- Drives a lift's drum shaft from two gearmotors, and also fixes that shaft endways.
- Both pinions: 35 teeth, module 1.5, 20 degrees, no profile shift, at 66 mm centres.
- Datum: the inner ring of the bearing on one side. The next bearing's face is 19 mm away. Both inner rings are 19.2 mm across, and the shields round them lie 0.4 mm deeper. The pinions' teeth lie from 4.5 to 16.5 mm.
- Shaft: 14 mm hexagon, without shoulders or grooves.
- A 10 mm spacer rod stands 48 mm from the shaft's axis.
- Torque: 3.8 N m with the load, 25 N m at stall, shared by the pinions. Up to 445 rpm, a few seconds at a time.
- Greased, open to indoor dust.
- 2 a year.

Centres of 66 mm leave 53 teeth. The tip radius is then 41.25 mm, which passes the spacer rod by 1.75 mm.

At stall each pinion pushes with 12.5/0.03975 = 314 N. On a 12 mm face the root stress is 314/(12 x 1.5 x 0.41) = about 43 MPa. Steel is not needed for that, so I use 7075, which is light and needs no hardening. It is turned, broached and hobbed. It will wear sooner than steel in dust, but it runs only seconds at a time.

The hubs make the gear 18.7 mm long and fill the space between the bearings, with 0.3 mm of float. The longer one, 4.5 mm, has room for two M3 set screws that press on two flats of the shaft. They hold the plain shaft to the gear, and the bearings hold the gear. The 20 mm hub gives each screw about 3 mm of thread. It stands out 0.4 mm all round beyond the bearings' inner rings, and clears the shields by 0.4 mm.

The part in CadQuery (millimetres):

```python
"""Winch gear."""

import math
import cadquery as cq

PLATE = 6
HEX_LEAD_IN = 0.6
HEX = 14
HEX_PLAY = 0.1
END_FLOAT = 0.3
BEARING_W = 7
FLANGE_T = 1.5
RAIL_D = 275  # inner face of the machine's frame; names in _D are distances from the machine's centre plane
BACKLASH = 0.1
WINCH_MODULE, WINCH_TEETH, WINCH_GEAR_W, WINCH_HUB, WINCH_HUB_L = 1.5, (35, 53), 12, 20, 4.5
WINCH_SPACER_L = 20
WINCH_BAR_D = RAIL_D - WINCH_SPACER_L - PLATE
WINCH_PLATE_D = WINCH_BAR_D - WINCH_SPACER_L - PLATE
WINCH_GEAR_D = WINCH_PLATE_D - FLANGE_T + BEARING_W
WINCH_FLANGE_D = WINCH_BAR_D - FLANGE_T  # the next bearing's face, towards the gear
WINCH_GEAR_L = WINCH_FLANGE_D - WINCH_GEAR_D - END_FLOAT


def polar(radius, angle):
    return radius * math.cos(math.radians(angle)), radius * math.sin(math.radians(angle))


def gear_outline(workplane, module, teeth):
    """Involute teeth of 20 degrees, the first on the x axis."""
    pressure, pitch = math.radians(20), module * teeth / 2
    base, tip, root = pitch * math.cos(pressure), pitch + module, pitch - module * 1.25
    thickness = module * math.pi / 2 - BACKLASH

    def half_tooth(radius):
        roll = math.acos(base / radius)
        return math.degrees(thickness / 2 / pitch + math.tan(pressure) - pressure - math.tan(roll) + roll)

    flank = (root, (root + tip) / 2, tip)
    outline = workplane.moveTo(*polar(root, -half_tooth(root)))
    for k in range(teeth):
        middle = 360 * k / teeth
        rising = [polar(r, middle - half_tooth(r)) for r in flank]
        falling = [polar(r, middle + half_tooth(r)) for r in reversed(flank)]
        if k:
            outline = outline.lineTo(*rising[0])
        outline = outline.threePointArc(*rising[1:]).lineTo(*falling[0]).threePointArc(*falling[1:])
    return outline.close()


def hex_bore(across_flats, length):
    """A broached hexagon up from z = 0, with a lead-in at both mouths."""
    r, lead = across_flats / 2, HEX_LEAD_IN
    hexagon = (
        cq.Workplane("XY")
        .polygon(6, (across_flats + HEX_PLAY) / math.cos(math.radians(30)))
        .extrude(length)
    )
    lead_in = (
        cq.Workplane("XZ")
        .polyline([(0, 0), (r + lead, 0), (r, lead), (r, length - lead), (r + lead, length), (0, length)])
        .close()
        .revolve(360, (0, 0, 0), (0, 1, 0))
    )
    return hexagon.union(lead_in)


gear = (
    gear_outline(cq.Workplane("XY", origin=(0, 0, WINCH_HUB_L)), WINCH_MODULE, WINCH_TEETH[1])
    .extrude(WINCH_GEAR_W)
    .union(cq.Workplane("XY").circle(WINCH_HUB / 2).extrude(WINCH_GEAR_L))
    .cut(hex_bore(HEX, WINCH_GEAR_L))
)

# in the long hub, on two flats of the shaft
for angle in (90, 330):
    plane = cq.Plane(origin=(0, 0, WINCH_HUB_L / 2), xDir=(0, 0, 1), normal=(*polar(1, angle), 0))
    gear = gear.cut(cq.Workplane(plane).circle(3 / 2).extrude(WINCH_HUB))

result = gear
```
